Our printer's pellet hopper has a neck made of 120 x 1.5 mm stainless tube, with a cone of 1 mm sheet above it and another below. Thin sheet is hard to weld neatly to the tube's end, so each of the two joints needs a piece in between. The upper cone stands on a flat lip with a 117 mm hole, and its wall rises from a diameter of 122 mm. The lower cone's upper rim is 120 mm across. All are on one axis. Pellets of 2 to 5 mm run through, and no ledge may hold them back. The full hopper puts about 200 N on a joint. The hopper stands in plain view on the machine's side, and its other parts are polished. With two joints in each machine, we need 240 pieces a year, preferably all alike.

Strength hardly matters here: 200 N on the tube's wall is 200 / (π x 118.5 x 1.5) = 0.4 MPa. The joint has to be easy to weld and stay round.

A flat ring does this, laser cut from 6 mm stainless 304 and polished. Being much thicker than the 1 mm cones, it holds their edges round while the welds shrink.

The bore is 117 mm, the same as the tube's inside and the upper cone's hole, so pellets meet no ledge on their way down. The outside is 136 mm. That leaves a land 8 mm wide round the tube and 7 mm round the upper cone's foot, where the weld can lie. Without the ring, the cone's foot would overhang the tube by 1 mm and offer no such land.

Both faces are plain, so the same ring fits above and below the neck, either way up.

The part in build123d (millimetres):

```python
"""Neck ring."""

from build123d import *

Z = Vector(0, 0, 1)
NECK_D = 120
NECK_RING_D = 136
NECK_RING_T = 6
NECK_WALL = 1.5


def boss(points, way, d, length, mode=Mode.ADD):
    with Locations([Plane(Vector(p), z_dir=way) for p in points]):
        Cylinder(d / 2, length, align=(Align.CENTER, Align.CENTER, Align.MIN), mode=mode)


def disc(d, z0, z1, mode=Mode.ADD):
    boss([(0, 0, z0)], Z, d, z1 - z0, mode)


def bore(d, z0, z1):
    disc(d, z0, z1, Mode.SUBTRACT)


outside = NECK_RING_D
inside = NECK_D - 2 * NECK_WALL
height = NECK_RING_T

with BuildPart() as p:
    disc(outside, 0, height)
    bore(inside, 0, height)

result = p.part
```
